A trailer's nose rests on a ball joint on top of a small tracked vehicle. This part houses the joint on a flat steel foot plate.

Datum: the plate's upper face, on the joint's axis.

- The joint drops in from above as one unit, 49.9 mm across, with the ball's centre 32.5 up.
- Four M8 dog-point screws, at 90° and 40.5 up, keep it in.
- The joint's lower cup has a drain notch, 5 wide and 2.5 high, right across its foot at the plate, so it opens to both sides.
- The tilting head above sweeps down to 49.4.
- Loads: 2.95 kN down and 1.77 kN sideways at the ball. At full tilt there is also an estimated 244 N m, pressed into the bore as two opposed forces of 5.8 kN.
- Outdoors, in rain.
- 2,000 a year.

Strength is not what sizes this tube. At the plate the moment is 1.77 x 32.5 + 244 = 302 N m, and on a 62 x 50 mm section that is only 22 MPa. The 6 mm wall is there for the M8 threads, which get almost five turns.

The bore is 50 mm, 0.1 over the joint, so the two 5.8 kN forces land on steel with little rocking. A lead-in at the mouth helps the greased joint in.

The rim stands at 48.5 mm, 0.9 under the sweeping head. The foot flares by 4.5 mm all round, where it is welded to the plate. A notch of 5 x 2.5 mm continues the cup's drain on one side. That is enough, as water from the other side runs round the cup's foot, which is 44 mm across in the 50 mm bore. The weld stops short of the notch.

S355 welds well and is turned from hollow bar, which saves boring out a solid. The bore is first turned to 49 mm and finished to 50 after welding, because the weld's shrinkage could use up the joint's 0.1 mm of play. That cut may stop 1 mm over the plate, as the joint's lowest 2.5 mm are only 44 mm across. The screw holes are tapped after welding too, so heat can't distort them.

Paint keeps the rain off the outside. Bore and threads are masked, since a coat of only 0.05 mm on the bore's wall would fill the play; the bore is greased instead.

The model, in CadQuery:

```python
"""Tower socket."""

import cadquery as cq

DECK_Z = 161.5
FOOT_T = 5
SOCKET_D, SOCKET_BORE, SOCKET_TOP, SOCKET_FLARE, SOCKET_SCREW_Z = 62, 50, 215, 4.5, 207
WEEP = (5, 2.5)  # a notch through the feet of the joint's lower cup and this socket: width, height


def turned(points):
    """A profile of (radius, z) turned about Z."""
    return cq.Workplane("XZ").polyline(points).close().revolve(360, (0, 0), (0, 1))


FOOT_TOP = DECK_Z + FOOT_T
SOCKET_H = SOCKET_TOP - FOOT_TOP

r, inside = SOCKET_D / 2, SOCKET_BORE / 2
# Its weld to the foot stops short of the weep notch
socket = turned([  # the flare of the weld at its foot is turned on
    (inside, 0),
    (r + SOCKET_FLARE, 0),
    (r + SOCKET_FLARE, 0.8),
    (r, 0.8 + SOCKET_FLARE),
    (r, SOCKET_H - 0.6),
    (r - 0.6, SOCKET_H),
    (inside + 0.5, SOCKET_H),
    (inside, SOCKET_H - 0.5),
])
for plane in ("XZ", "YZ"):
    screw = cq.Workplane(plane, origin=(0, 0, SOCKET_SCREW_Z - FOOT_TOP))
    socket = socket.cut(screw.circle(4).extrude(SOCKET_D, both=True))  # M8
socket = socket.cut(cq.Workplane("XY").box(SOCKET_D, *WEEP, centered=(False, True, False)))

result = socket
```
